The customer pushes this arm onto a servo's output by thumb and links it to a control surface. Heights in mm from the shoulder at the foot of the shaft's spline; the arm seats on the shaft's end, 2.1 above it.

- Shaft: 40-tooth spline, 4.8 over the tips, teeth 0.15 deep, 2.1 long. No slack is allowed.
- Fixed by a 2 mm screw with a flange 4.4 across, driven from above into the shaft.
- Pushrods: 0.8 mm wire, at a choice of radii, the outermost at least 12 from the axis.
- The servo's top face lies 0.4 below the shoulder.
- 0.069 N m in use, 0.098 in a jam; 50 N while fitting.
- Supplied loose in the bag, 200,000 a year.

PA6 gives a little, and this joint needs that: the moulded socket is 0.02 mm tight all round, so it takes up slack on the spline yet should still go on by thumb, which a trial must show. A tapered mouth starts it.

The hub is 7 mm across and 4.3 mm high. Above the 2.1 mm socket a 1 mm web takes the screw's clamp load, and a 4.8 mm recess sinks the 4.4 mm flange.

Five 1 mm holes lie 6 to 14 mm from the axis in 2 mm steps. A jam gives 0.098 / 0.014 = 7 N at the outermost. The arm is 1.4 mm thick and tapers toward a 3.6 mm round end. Where it leaves the hub it is about 6 mm wide, and the stress is 7 x 10.5 / (1.4 x 6² / 6) = 9 MPa, which is modest for nylon.

The arm lies level with the hub's top, so the pushrod's end clears the servo.

CAD program (build123d, mm):

```python
"""Horn. z = 0 is level with the shaft's shoulder; only SHAFT_TOP and JOURNAL_TOP (the shoulder) count from the servo's underside."""

from math import acos, cos, radians, sin
from build123d import *

EDGE_R = 0.2
LEAD_IN, EASE = 0.3, 0.1  # chamfers that guide a piece in; small breaks and gaps
SHAFT_TOP = 30
JOURNAL_TOP = 27.9
SPLINE_TEETH, SPLINE_D, SPLINE_DEPTH = 40, 4.8, 0.15
HORN_HUB_D, HORN_H, HORN_ARM_T, HORN_ARM_L, HORN_TIP_D = 7, 4.3, 1.4, 14.6, 3.6
HORN_WEB, HORN_RECESS_D, HORN_HOLE_D = 1, 4.8, 2.2
SPLINE_GRIP = 0.02  # the socket is so much tight all round
ROD_HOLE_D, ROD_HOLE_R, ROD_HOLE_PITCH, ROD_HOLES = 1, 14, 2, 5
ON_FLOOR = (Align.CENTER, Align.CENTER, Align.MIN)
HANGING = (Align.CENTER, Align.CENTER, Align.MAX)


def level(z):
    return Plane.XY.offset(z)


def splined(d, z):
    """The serration of the output shaft and the horn, d over its tips."""
    step = 360 / SPLINE_TEETH
    tooth = [(d / 2 - SPLINE_DEPTH, -0.4), (d / 2, -0.1), (d / 2, 0.1), (d / 2 - SPLINE_DEPTH, 0.4)]
    with BuildSketch(level(z)) as outline:
        Polygon(*[(r * cos(radians((k + part) * step)), r * sin(radians((k + part) * step)))
                  for k in range(SPLINE_TEETH) for r, part in tooth], align=None)
    return outline.sketch


socket = SHAFT_TOP - JOURNAL_TOP
lean = acos((HORN_HUB_D - HORN_TIP_D) / 2 / HORN_ARM_L)
with BuildPart() as horn:
    with BuildSketch(level(HORN_H)):
        Circle(HORN_HUB_D / 2)
        with Locations((HORN_ARM_L, 0)):
            Circle(HORN_TIP_D / 2)
        Polygon(*[(x + d / 2 * cos(lean), side * d / 2 * sin(lean)) for x, d, side in
                  ((0, HORN_HUB_D, -1), (HORN_ARM_L, HORN_TIP_D, -1), (HORN_ARM_L, HORN_TIP_D, 1), (0, HORN_HUB_D, 1))], align=None)
    extrude(amount=-HORN_ARM_T)
    Cone(HORN_HUB_D / 2 - EASE, HORN_HUB_D / 2 - EASE / 2, HORN_H - HORN_ARM_T, align=ON_FLOOR)
    fillet(horn.edges().group_by(Axis.Z)[0], EDGE_R)
    extrude(splined(SPLINE_D - 2 * SPLINE_GRIP, 0), amount=socket, mode=Mode.SUBTRACT)
    Cone(SPLINE_D / 2 + EASE, SPLINE_D / 2 - LEAD_IN, LEAD_IN + EASE, align=ON_FLOOR, mode=Mode.SUBTRACT)
    Cylinder(HORN_HOLE_D / 2, HORN_H, align=ON_FLOOR, mode=Mode.SUBTRACT)
    with Locations((0, 0, HORN_H)):
        Cylinder(HORN_RECESS_D / 2, HORN_H - socket - HORN_WEB, align=HANGING, mode=Mode.SUBTRACT)
    with Locations([(ROD_HOLE_R - k * ROD_HOLE_PITCH, 0, HORN_H) for k in range(ROD_HOLES)]):
        Cylinder(ROD_HOLE_D / 2, HORN_ARM_T, align=HANGING, mode=Mode.SUBTRACT)

result = horn.part
```
